Background: a flapping robot's forewing is cloth, stretched by thin sprung rods along its edge. At the rear outer corner two of these rods end without meeting, and the cloth's edge between them would flutter.

What the piece must do:
- Join two 1.5 mm carbon rods that lie against the cloth's underside. With the first rod's end as datum, outboard and tailward positive, that rod leaves outboard, 39° toward the nose. The second ends at (−11, 6) and leaves inboard, 12° toward the tail.
- Support the cloth's edge from one rod to the other. The edge runs 2.5 mm outside the rods' centres.
- Go on from below after rods and cloth are glued together.
- Carry the corner's air load, about 0.2 N, and the rods' urge to straighten.
- Weigh as little as possible, since it moves with every beat.

Ten are needed a year, with ten mirror images.

The air load is tiny; the real task is to keep two rod ends in place on the cloth. I give each a 10 mm trough that is open at the top, so the fitting can be set over the finished joint. Glue then bonds rod, trough and cloth in one go. The troughs leave 0.15 mm at each side of the rod and have walls of about 1 mm.

A short bow, 3.6 mm wide and 3.2 mm thick, bridges the gap between the ends and follows the curve of the cloth's edge. This keeps the outline smooth where no rod runs.

The top is one flat plane against the cloth, which gives the glue its area and lets the piece be printed with that side up or down. PA12 powder printing makes left and right from the same shape, mirrored, without any tooling and with no drilling afterwards.

The model, in FreeCAD:

```python
"""Left edge connector. The origin is at the wing's hinge, with x outboard, y tailward and z up; the first rod's end lies at (273, 238, 1.25)."""

import FreeCAD as App
import Part
from FreeCAD import Vector

FORE_SKIN_Z = 2
CAP_GAP = 0.3
SLEEVE_WALL = 1.2
Z_AXIS = Vector(0, 0, 1)


class Seat:
    """The end of a rod in its socket: where it lies, the way the rod leaves, the rod's diameter and the socket's depth."""

    def __init__(self, s, y, z, angle, d, depth=0):
        self.s = s
        self.y = y
        self.z = z
        self.angle = angle
        self.d = d
        self.depth = depth

    @property
    def way(self):
        return App.Rotation(Z_AXIS, self.angle).multVec(Vector(1, 0, 0))

    def at(self, run=0.0):
        return Vector(self.s, self.y, self.z) + self.way * run


def under(skin_z, s, y, angle, d, depth=0):
    """The seat of a rod that lies against the underside of a skin."""
    return Seat(s, y, skin_z - d / 2, angle, d, depth)


def spline(points):
    curve = Part.BSplineCurve()
    curve.interpolate([Vector(*p) for p in points])
    return curve.toShape()


def beside(curve, run, inset):
    """The point so far along a curve, moved to its left by the inset."""
    u = curve.getParameterByLength(run)
    return curve.valueAt(u) + App.Rotation(Z_AXIS, 90).multVec(curve.tangentAt(u)) * inset


def follow(curve, start, end, inset, step=40):
    """Points beside a curve, at even steps between two runs."""
    count = round(abs(end - start) / step)
    return [beside(curve, start + (end - start) * k / count, inset) for k in range(count + 1)]


FORE_EDGE = [(35, -61), (100, -108), (160, -149), (298, -214), (470, -237), (620, -234), (700, -227), (726, -219), (731, -203), (718, -175), (695, -153), (630, -135),
             (570, -113), (515, -72), (467, -21), (431, 35), (388, 100), (340, 168), (294, 224), (268, 244), (215, 252), (150, 250), (48, 240)]
FORE_RIM = spline(FORE_EDGE)
ROD_INSET = 2.5
CORNER_BOW = (1415, 1430)
OUTER_CORNER = under(FORE_SKIN_Z, 273, 238, -39, 1.5, 10)
TRAIL_CORNER = under(FORE_SKIN_Z, 262, 244, 168, 1.5, 10)
CORNER_SECTION = (3.6, 3.2)


def make_trough(seat, width, start, end, top):
    """A U-section round a rod that is open toward the skin."""
    center = seat.at(start)
    across = App.Rotation(Z_AXIS, 90).multVec(seat.way) * (width / 2)
    right, left = center - across, center + across
    bottom = center - Z_AXIS * (width / 2)
    right_top = Vector(right.x, right.y, top)
    left_top = Vector(left.x, left.y, top)
    section = Part.Wire([
        Part.Arc(right, bottom, left).toShape(),
        Part.makeLine(left, left_top),
        Part.makeLine(left_top, right_top),
        Part.makeLine(right_top, right),
    ])
    return Part.Face(section).extrude(seat.way * (end - start))


def make_cap(seats, bow, width, thickness):
    """Joins rod ends: a trough for each, which is glued over it onto the cloth, and a bow that carries the cloth's edge between them."""
    outer, inner = (follow(FORE_RIM, *bow, ROD_INSET + way * width / 2, step=5) for way in (-1, 1))
    outline = Part.Wire([
        spline(outer),
        Part.makeLine(outer[-1], inner[-1]),
        spline(inner),
        Part.makeLine(inner[0], outer[0]),
    ])
    face = Part.Face(outline)
    face.translate(Vector(0, 0, FORE_SKIN_Z))
    cap = face.extrude(Vector(0, 0, -thickness))
    for seat in seats:
        cap = cap.fuse(make_trough(seat, seat.d + 2 * SLEEVE_WALL, -SLEEVE_WALL, seat.depth, FORE_SKIN_Z))
    cap = cap.removeSplitter()
    for seat in seats:
        cap = cap.cut(make_trough(seat, seat.d + CAP_GAP, -CAP_GAP, seat.depth + 2 * SLEEVE_WALL, FORE_SKIN_Z + 1))
    return cap.removeSplitter()


result = make_cap((OUTER_CORNER, TRAIL_CORNER), CORNER_BOW, *CORNER_SECTION)
Part.show(result)
```
